Each of a quadcopter's four arms carries one motor and is gripped between two flat plates that reach 36 mm from the craft's centre. With x from that centre along the arm, M3 clamp screws pass at (21.5, -1.5) and (30.3, 1.4) mm, and the motor's axis is at (110, 0). The motor has a 28 mm bell, a shaft clip needing an 8 mm hole, and four M3 screws at 45 degrees to the arm, opposite pairs 16 or 19 mm apart. It pulls 10 N upward, and its bell should not be the first thing to hit in a crash. The root must stay between lines at +41 and -49 degrees from the centre, and a guard's corner stands at (30.5, 6.0). Two arms in each craft are fitted upside down. Make 8,000 a year, cheap and non-conducting.

Thrust bends the arm most at the outer clamp hole, 79.7 mm from the motor. I rout it from 6 mm phenolic laminate, which is cheap and insulates, with the sheet's grain lengthwise.

A plain 9 mm shank would leave only 1.5 mm beside that hole. A 4.3 mm radius swell makes it 2.7 mm and still clears the guard by 0.3 mm. The section modulus is then 37 mm³ and the stress 10 × 79.7 / 37 = 22 MPa, against about 120 MPa at break. It breaks near 56 N at the motor, which an ordinary crash can exceed.

The root is mitred to its quadrant, 0.1 mm inside each line. At the motor, four 3.2 mm radial slots accept both screw spacings. Two prongs reach 19 mm past the motor axis, 5 mm beyond the bell, and take an end-on blow first.

Both faces get the same 1 mm chamfer and screw lead-ins, because the arm is used either way up. That costs a second hold on the router.

The model, in build123d:

```python
"""Arm."""

import math
from build123d import *

M3_CLEAR = 3.2
M3_LEAD = 3.8
ARM_T = 6
DIAGONAL = 220  # between opposite motor axes
ARM_ANGLE = 49  # of each arm, from the cross axis
MOTOR_R = DIAGONAL / 2
STACK = 30.5  # the standard square of flight controllers, for M3
EYE = (18.8, 23.8)  # outer clamp screw


def turned(point, angle):
    c, s = math.cos(math.radians(angle)), math.sin(math.radians(angle))
    return (point[0] * c - point[1] * s, point[0] * s + point[1] * c)


def pair(x, y):
    return [(x, y), (-x, y)]


def four(x, y):
    return pair(x, y) + pair(x, -y)


def about_x(half):
    return half + [(x, -y, r) for x, y, r in reversed(half) if y]


STACK_HOLES = four(STACK / 2, STACK / 2)
TAN_ARM = math.tan(math.radians(ARM_ANGLE))
ARM_W, ARM_CHAMFER = 9, 1
FORK_GAP, FORK_ROOT, PRONG = 8, 8, 19
PAD_SIDE = [(-15.8, ARM_W / 2, 18), (-7.2, 12.6, 4.8), (0, 7.6, 4.5), (6.2, 12, 4.3), (9.8, 9.7, 4),
            (PRONG, 7.1, 1.5), (PRONG, FORK_GAP / 2, 1.3), (FORK_ROOT, FORK_GAP / 2, 3.5)]  # from the motor axis
MOTOR_BORE, MOTOR_NEAR, MOTOR_FAR = 8, 16, 19  # the standard 16 x 19 M3 base of 22xx motors
MOTOR_SLOTS = [(turned((MOTOR_NEAR / 2, 0), a), turned((MOTOR_FAR / 2, 0), a)) for a in range(45, 360, 90)]
ROOT_GAP, ROOT_R = 0.2, 1.5  # the mitred roots stand this far apart at the centre, and limit one another's swing
ROOT_TIP = turned((ROOT_GAP / 2, ROOT_GAP / 2), -ARM_ANGLE)
ARM_CORNERS = [(*ROOT_TIP, ROOT_R),
               (ROOT_TIP[0] + (ARM_W / 2 + ROOT_TIP[1]) / TAN_ARM, -ARM_W / 2, ROOT_R),
               *about_x([(MOTOR_R + x, -y, r) for x, y, r in PAD_SIDE]),
               (ROOT_TIP[0] + (ARM_W / 2 - ROOT_TIP[1]) * TAN_ARM, ARM_W / 2, ROOT_R)]
ARM_HOLES = [turned(STACK_HOLES[0], -ARM_ANGLE), turned(EYE, -ARM_ANGLE)]
SWELL_R, SWELL_BLEND = 4.3, 3  # round both clamp screws


def outline(corners):
    """The face inside straight edges through corners (x, y, radius)."""
    with BuildSketch() as sketch:
        with BuildLine():
            FilletPolyline(*[c[:2] for c in corners], radius=[c[2] for c in corners], close=True)
        make_face()
    return sketch.sketch


def slots(ends, width):
    """Round-ended slots, each between two centres."""
    with BuildSketch() as sketch:
        for a, b in ends:
            SlotCenterPoint((Vector(a) + Vector(b)) / 2, b, width)
    return sketch.sketch


def on_circles(centres, radius):
    """Picks the vertices at which circles meet the rest of an outline."""
    return lambda v: any(abs(math.dist((v.X, v.Y), centre) - radius) < 1e-4 for centre in centres)


def lead_in():
    """The cone that chamfers the lower mouth of a clamp screw's hole."""
    return Solid.make_cone(M3_LEAD / 2, 0, M3_LEAD / 2)


with BuildPart() as arm:
    with BuildSketch() as plan:
        add(outline(ARM_CORNERS))
        with Locations(*ARM_HOLES):
            Circle(SWELL_R)
        fillet(plan.vertices().filter_by(on_circles(ARM_HOLES, SWELL_R)), SWELL_BLEND)
    extrude(amount=ARM_T)
    chamfer(arm.edges().group_by(Axis.Z)[0] + arm.edges().group_by(Axis.Z)[-1], ARM_CHAMFER)
    with Locations(*[(x, y, ARM_T) for x, y in ARM_HOLES]):
        CounterSinkHole(M3_CLEAR / 2, M3_LEAD / 2, counter_sink_angle=90)
    with Locations(*ARM_HOLES):
        add(lead_in(), mode=Mode.SUBTRACT)
    with Locations((MOTOR_R, 0)):
        Hole(MOTOR_BORE / 2)
    extrude(Pos(MOTOR_R, 0) * slots(MOTOR_SLOTS, M3_CLEAR), ARM_T, mode=Mode.SUBTRACT)

result = arm.part
```
